Three of these gears share the load in a small planetary reducer, so at 300 reducers a year we need 900.

Each runs between a sun of 18 teeth and a fixed ring of 72, both module 1 with a 20° pressure angle, and its axis lies 22.5 mm from the sun's. It turns on a 12 mm hardened pin with a cage of 1.5 mm needles, which run directly in the gear. Hardened washers leave 15 mm between them for its width.

The tooth load is 270 N in normal running and 800 N at peak, on both flanks in turn. Speed on the pin is about 1,070 rpm. Grease stays in for life. The gears are slid into mesh blind at assembly. Play must be small, since it shows at the tool.

The centre distance fixes the tooth count: 2 × 22.5 − 18 = 27 at module 1. I make the gear 14.8 mm wide, which leaves 0.2 mm of end play between the washers.

The needles roll on the bore, so it has to be as hard as a bearing race, while the teeth need a tough core. That points to 16MnCr5, case hardened. The blank is turned and hobbed, and after hardening the bore, the faces and the tooth flanks are ground.

The bore is 15.01 mm, so the needles run free with very little play. From there to the tooth roots, 4.7 mm of rim remains. At peak the tooth root sees roughly 800 / (14.8 × 1 × 0.35) = 155 MPa.

Each tooth is thinned by only 0.015 mm, to keep backlash down. The tips have a 1 mm chamfer at both ends, so they find the gaps when the gears slide together.

The part in build123d (millimetres):

```python
"""Planet."""

import math
from build123d import *

EDGE = 0.5  # edge break and lead-in
PRESSURE_ANGLE, ROOT_ROUND = 20, 0.38  # ISO 53
GEAR_M = 1
PLANET_TEETH = 27
BACKLASH = 0.015
TOOTH_LEAD = 1
PIN_D = 12
NEEDLE_D = 1.5
RACE_OVER = 0.01
PLANET_W = 14.8
PLANET_BORE = PIN_D + 2 * NEEDLE_D + RACE_OVER


def polar(radius, angle):
    return radius * math.cos(math.radians(angle)), radius * math.sin(math.radians(angle))


def broken(corners):
    """An outline of (r, z) corners; a third number chamfers that corner."""
    points = []
    for k, (r, z, *size) in enumerate(corners):
        if not size:
            points.append((r, z))
            continue
        for r2, z2, *_ in (corners[k - 1], corners[(k + 1) % len(corners)]):
            share = size[0] / math.hypot(r2 - r, z2 - z)
            points.append((r + (r2 - r) * share, z + (z2 - z) * share))
    return points


def half_section(corners):
    with BuildSketch(Plane.XZ) as section:
        with BuildLine():
            Polyline(broken(corners), close=True)
        make_face()
    return section.sketch


def flank(module, teeth, radii, backlash, helix=0):
    """Radius and half tooth angle along an involute flank, in the plane of rotation."""
    pitch_r = module * teeth / 2 / math.cos(math.radians(helix))
    pressure = math.atan(math.tan(math.radians(PRESSURE_ANGLE)) / math.cos(math.radians(helix)))
    base_r = pitch_r * math.cos(pressure)
    half = math.pi / (2 * teeth) - backlash / (2 * pitch_r) + math.tan(pressure) - pressure
    rolls = [math.acos(min(base_r / r, 1)) for r in radii]
    return [(r, math.degrees(half - math.tan(roll) + roll)) for r, roll in zip(radii, rolls)]


def gear_outline(module, teeth, backlash, helix=0):
    """Involute teeth with rounded roots; one tooth points along x."""
    pitch_r = module * teeth / 2 / math.cos(math.radians(helix))
    start = pitch_r - module * (0.55 if teeth < 20 else 0.75)
    side = flank(module, teeth, [start + (pitch_r + module - start) * k / 5 for k in range(6)], backlash, helix)
    step, root_r = 360 / teeth, pitch_r - 1.25 * module
    foot = side[0][1] + math.degrees(ROOT_ROUND * module / root_r)
    with BuildSketch() as outline:
        with BuildLine():
            for k in range(teeth):
                rise = [polar(r, k * step - a) for r, a in side]
                fall = [polar(r, k * step + a) for r, a in reversed(side)]
                Spline(rise)
                ThreePointArc(rise[-1], polar(pitch_r + module, k * step), fall[0])
                Spline(fall)
                root = CenterArc((0, 0), root_r, k * step + foot, step - 2 * foot)
                TangentArc(root @ 0, fall[-1], tangent=-(root % 0))
                TangentArc(root @ 1, polar(start, (k + 1) * step - side[0][1]), tangent=root % 1)
        make_face()
    return outline.sketch


def tip_lead(teeth, z, way):
    """The section that chamfers a spur gear's tips at its end face z; the teeth lie toward way."""
    r = GEAR_M * (teeth + 2) / 2
    return half_section([(r - 2 * TOOTH_LEAD, z - way * TOOTH_LEAD), (r + TOOTH_LEAD, z - way * TOOTH_LEAD), (r + TOOTH_LEAD, z + 2 * way * TOOTH_LEAD)])


with BuildPart() as planet:
    extrude(gear_outline(GEAR_M, PLANET_TEETH, BACKLASH), PLANET_W)
    Hole(PLANET_BORE / 2)
    chamfer(planet.edges().filter_by(lambda edge: edge.is_closed), EDGE)
    for z, way in ((0, 1), (PLANET_W, -1)):
        revolve(tip_lead(PLANET_TEETH, z, way), mode=Mode.SUBTRACT)

result = planet.part
```
